One end of a conveyor's steering roller can be shifted along the side rail to track the belt. This part links the roller's axle to the adjusting screw. It lies on the outside of the rail's web. Sizes are from the axle's line.

- The axle ends at the web's inner face and has an M8 thread in its end. A slot in the web lets it move ±6 mm.
- The adjusting screw is M6 × 50, parallel to the rail, 11 mm above the axle and 7.5 mm out from the web. Its fixed thread starts 25 mm away. The screw must both push and pull.
- Force along the rail: 1,330 N × (1 − cos 22°) / 2 = about 50 N.
- Once set, the axle is clamped to the web.
- Room: a floor 13.5 mm below, a cable mount 22 mm above, and 16 mm free outward from the web, or 21 mm at the clamping screw's head.
- A hexagon key reaches both screws from outside.
- Dry, dusty hall; 600 a year.

Two crossing holes in a small block do the job, so I saw it from 30 × 15 mm flat steel, drill it and zinc-plate it. The 15 mm thickness fits the 16 mm of room, and leaves 4.2 mm of steel on each side of the adjusting screw.

An 8.4 mm hole takes the M8 screw that goes through the web's slot into the axle. It is a close fit, so the axle follows the block. Tightened, the same screw clamps block, web and axle together.

The adjusting screw turns in a plain 6.6 mm hole. The block is 18 mm wide and is held between the screw's head and a lock nut, so it moves both ways. That takes a screw threaded up to its head: the usual M6 × 50 socket screw has only 24 mm of thread, and the nut would stop 8 mm short of the block. There are 3.5 mm of steel between the two holes.

The block reaches 13 mm below the axle, 0.5 mm from the channel's floor. The floor stops it from turning when the clamping screw is tightened.

CAD program (CadQuery, mm):

```python
"""Tracking block."""

import cadquery as cq

TRACK_T = 15
TRACK_H = 30
TRACK_LOW = 13
TRACK_SCREW_DZ = 11
TRACK_BLOCK_DX = (-9, 9)
PIVOT_HOLE = 8.4
CLEAR = {4: 4.5, 5: 5.5, 6: 6.6, 8: 9, 10: 11, 14: 15.5}


def tracking_bar(span):
    """Lies on the side rail's web; its origin is on the roller axle's line, in the middle of its thickness."""
    return (
        cq.Workplane("XY", origin=(span[0], 0, -TRACK_LOW))
        .box(span[1] - span[0], TRACK_T, TRACK_H, centered=(False, True, False))
    )


def make_tracking_block():
    """It moves with the end of the roller's axle; the adjusting screw turns in it, between its head and a nut."""
    pivot = cq.Workplane("XZ").circle(PIVOT_HOLE / 2).extrude(TRACK_T, both=True)
    screw = (
        cq.Workplane("YZ", origin=(0, 0, TRACK_SCREW_DZ))
        .circle(CLEAR[6] / 2)
        .extrude(2 * TRACK_BLOCK_DX[1], both=True)
    )
    return tracking_bar(TRACK_BLOCK_DX).cut(pivot).cut(screw)


result = make_tracking_block()
```
